At each end of its travel, a robot's lower arm runs a steel striker against a fixed block on the turret. I need that block.

The turret, in ductile iron, has a round pocket for it, 30 mm across and 22 deep, with an M8 thread 17 deep in the middle of its floor. Measured from the face round the pocket, the arm's own face sweeps past at 19 mm, and the striker fills the space from 1 to 19 mm. The striker's end is hollowed to a 15 mm radius and arrives sideways, 156 mm from the joint's axis. The drive's peak torque of 2,450 Nm makes that 15.7 kN. After a hard crash a fitter must be able to swap the block with hand tools from the arm's side. Two per robot, so 600 a year, in oil mist.

A plain round fits both the pocket and the hollow striker, and it needs no turning to the right angle when it is fitted. It is 29.9 mm across, 0.1 under the pocket, and 40 long: 22 in the iron and 18 proud. That leaves 1 mm to the passing arm and meets the striker over 17 mm.

The pocket takes the shear, so one M8 down the middle only holds the block in. Its head is countersunk, because nothing may stand above the end face.

The push acts about 9.5 mm above the pocket's rim: 15.7 kN × 9.5 = 149 Nm. On a 29.9 mm round with a 9 mm hole that is 57 MPa. On the iron, 15.7 kN over 30 × 22 mm averages 24 MPa. The push also tilts the block, as it acts 20.5 mm from the pocket's mid-depth: 6 × 15.7 kN × 20.5 / (30 × 22²) adds 133 MPa at the rim. Ductile iron, which yields at about 250 MPa even in a soft grade, bears these 157 MPa. Tempered 42CrMo4 keeps the contact face from denting. The block is turned, drilled, countersunk and parted off from bar in one chucking; only the hole's edge at the parted end is chamfered afterwards.

CAD program (build123d, mm):

```python
"""Stop block. Z = 0 is its end on the pocket's floor, 22 under the face round the pocket; Z points to the arm."""

from collections import namedtuple
from build123d import *

Screws = namedtuple("Screws", "d length points standard", defaults=([(0, 0)], "ISO4762"))
Round = namedtuple("Round", "start outside inside")  # a turned piece: (diameter, end) along Z
EDGE = 0.5
CLEAR = {3: 3.4, 4: 4.5, 5: 5.5, 6: 6.6, 8: 9, 10: 11, 12: 13.5, 16: 18}
DOG_SCREW = Screws(8, 80, standard="ISO10642")
POCKET_PLAY = 0.1
Stop = namedtuple("Stop", "radius skew sunk proud screw striker_screw buffer")
J2_STOP = Stop(156, 15, 22, 18, Screws(8, 55, standard="ISO10642"), Screws(8, 45, standard="ISO10642"), 12)
STOP_POCKET = 30


def contour(start, steps, way):
    """Corners (diameter, z) of a stepped outside (way 1) or bore (way -1), each free edge chamfered."""
    points = []
    for k, (d, end) in enumerate(steps):
        first = k == 0 or way * (d - steps[k - 1][0]) > 2 * EDGE
        last = k == len(steps) - 1 or way * (d - steps[k + 1][0]) > 2 * EDGE
        points += [(d - way * 2 * EDGE, start), (d, start + EDGE)] if first else [(d, start)]
        points += [(d, end - EDGE), (d - way * 2 * EDGE, end)] if last else [(d, end)]
        start = end
    return points


def bore_contour(piece):
    points, (d, end) = contour(piece.start, piece.inside, -1), piece.inside[-1]
    return points if end == piece.outside[-1][1] else points[:-2] + [(d, end), (0, end), (0, piece.outside[-1][1])]


def revolved(*points):
    """A solid about Z from its corners (diameter, z)."""
    with BuildPart() as solid:
        with BuildSketch(Plane.XZ):
            with BuildLine():
                Polyline([(d / 2, z) for d, z in points], close=True)
            make_face()
        revolve(axis=Axis.Z)
    return solid.part


def turned(piece):
    return revolved(*contour(piece.start, piece.outside, 1), *bore_contour(piece)[::-1])


SINK_HEAD = 2.24 * DOG_SCREW.d


def stop_round(stop):
    long = stop.sunk + stop.proud
    return Round(0, [(STOP_POCKET - POCKET_PLAY, long)], [(CLEAR[stop.screw.d], long)])


piece = stop_round(J2_STOP)

with BuildPart() as stop:
    add(turned(piece))
    with Locations((0, 0, piece.outside[0][1])):
        CounterSinkHole(piece.inside[0][0] / 2, SINK_HEAD / 2, counter_sink_angle=90)

result = stop.part
```
